A small motor spins the laser scanner of a robot vacuum through a round belt 1.5 mm thick, and this piece sits on the motor's smooth 2 mm shaft. Above the motor's mounting face the shaft ends at 8 mm and the belt runs at 6.5 mm; screw heads stand up to 3.6 mm high from a radius of 6.5 mm outward, and a ceiling lies at 12 mm. The scanner's own belt circle is 60 mm at the belt's centre and must turn at 300 rpm from 1,800 at the motor, with 0.6 mN m, quietly and for the robot's life, in 200,000 robots a year.

The ratio of 6 fixes the belt's centre circle at 10 mm, so the groove's bottom is 8.5 mm across. What matters then is that groove and bore run true, or the scanner's speed ripples. Turned from brass bar, both are cut in one set-up; free-cutting brass keeps the cycle short.

The groove has a 1 mm radius for a belt of 0.75, and straight flanks up to an 11.5 mm rim. The belt lies 1.5 mm deep, level with the rim.

The pulley is 5 mm long with the groove in its middle. With the belt at 6.5 mm it begins 4 mm above the motor's face, just over the screw heads, and the shaft fills 4 mm of the bore.

The bore is 2.03 mm, a slip fit for adhesive. At 0.6 mN m the glue carries only 0.6 N at the shaft's surface, so a press fit, which would push on the motor's bearings, is not needed.

CAD program (CadQuery, mm):

```python
"""Scanner pulley. Its lower end is z = 0, 4 mm above the motor's mounting face."""

import cadquery as cq

BELT_D = 1.5
PULLEY_D = 10

PULLEY_RIM, PULLEY_L, PULLEY_BORE, GROOVE_R = 11.5, 5, 2.03, 1

groove_bottom = (PULLEY_D - BELT_D) / 2
groove_x = groove_bottom + GROOVE_R

pulley = (
    cq.Workplane("XZ")
    .moveTo(PULLEY_BORE / 2, 0)
    .lineTo(PULLEY_RIM / 2, 0)
    .lineTo(PULLEY_RIM / 2, PULLEY_L / 2 - GROOVE_R)
    .lineTo(groove_x, PULLEY_L / 2 - GROOVE_R)
    .threePointArc((groove_bottom, PULLEY_L / 2), (groove_x, PULLEY_L / 2 + GROOVE_R))
    .lineTo(PULLEY_RIM / 2, PULLEY_L / 2 + GROOVE_R)
    .lineTo(PULLEY_RIM / 2, PULLEY_L)
    .lineTo(PULLEY_BORE / 2, PULLEY_L)
    .close()
    .revolve(360, (0, 0), (0, 1))
)

result = pulley
```
